Needed: the rotor of a pool robot's pump, which lifts filtered water out of the body. 100,000 a year.

Datum: the shaft's axis, and z = 0 at the rotor's lower end, water flowing up.

- Duct: 72 mm bore, from z = 1 to 16.5.
- Motor: 2,800 rpm, anticlockwise seen from above, 0.27 N m rated.
- Shaft: 8 mm, with a flat that leaves 7 mm, ending at z = 14, with an M4 thread in its end.
- Wanted flow: 15 m³/h against the loss of filter and ducts.
- Fine grit passes the filter, and the shaft has some runout.
- The rotor must come off its shaft with a screwdriver.

High flow at low pressure calls for an axial screw. At 70 mm across it has 1 mm of tip gap for runout and grit. Round a 17 mm hub, 15 m³/h moves at 1.1 m/s.

The blades start with a lead of 30 mm a turn, which is 1.4 m/s at 2,800 rpm, a little faster than the water arrives. The lead grows to 52 mm at the trailing edge. So the blade takes hold gently and adds its pressure along its length. It is about 2 mm thick in the middle and 0.8 mm at the edges.

Three blades of 96 degrees cover 288 degrees of the circle. None lies over another, so a mould in two halves opens straight, its parting ramping from each blade to the next. The parting runs between z = 2 and 13, so the hub is a plain 17 mm cylinder from z = 1.5 to 13.5, and tapers only beyond. A hub that tapers both ways from z = 9.5 would catch the upper half by up to 0.15 mm and the lower by 0.07 mm. The cylinder has no draft, but its plastic shrinks away from the steel.

Glass-filled PP keeps the blades stiff in water. The bore has a flat that carries the torque, 14 mm deep, and one M4 screw sunk in the top holds it.

I expect 13 to 14 m³/h, short of the wish. A tank test must settle it.

The part in CadQuery (millimetres):

```python
"""Impeller."""

import math
import cadquery as cq

DRAFT = 0.7
CLEAR = 4.6
IMPELLER_D = 70

BLADES, BLADE_ARC, HUB_D = 3, 96, 17
BLADE_SECTIONS = [(2, 0.8), (4, 1.8), (6.5, 2.1), (9.5, 1.7), (13, 0.8)]  # height and thickness, from the leading edge on


def flatted(d, flat):
    """Section of a shaft with a flat toward +x."""
    x = flat - d / 2
    y = math.sqrt(d * d / 4 - x * x)
    return cq.Workplane("XY").moveTo(x, y).threePointArc((-d / 2, 0), (x, -y)).close()


def blade(spans, reach=IMPELLER_D / 2):
    """A cambered screw face through radial sections, each of which spans from low to high."""
    step = BLADE_ARC / (len(spans) - 1)
    sections = []
    for k, (low, high) in enumerate(spans):
        corners = [(5, 0, low), (reach, 0, low), (reach, 0, high), (5, 0, high)]
        section = cq.Wire.makePolygon([cq.Vector(*c) for c in corners], close=True)
        sections.append(section.rotate(cq.Vector(0, 0, 0), cq.Vector(0, 0, 1), -step * k))
    return cq.Workplane(obj=cq.Solid.makeLoft(sections))


def impeller_hub():
    """Straight over the height of the blades, where the mould parts."""
    r = HUB_D / 2
    return (
        cq.Workplane("XZ")
        .polyline([(0, 0), (r - 0.2, 0), (r, 1.5), (r, 13.5), (r - 0.2, 19), (0, 19)])
        .close()
        .revolve(360, (0, 0), (0, 1))
    )


impeller = impeller_hub()
one_blade = blade([(z - thick / 2, z + thick / 2) for z, thick in BLADE_SECTIONS])
for k in range(BLADES):
    impeller = impeller.union(one_blade.rotate((0, 0, 0), (0, 0, 1), k * 360 / BLADES))

impeller = (
    impeller
    .cut(flatted(8.3, 7.3).extrude(14, taper=0.55))
    .cut(cq.Workplane("XY", origin=(0, 0, 14)).circle(CLEAR / 2).extrude(5))
    .cut(cq.Workplane("XY", origin=(0, 0, 19)).circle(11 / 2).extrude(-2.5, taper=DRAFT))
)

result = impeller
```
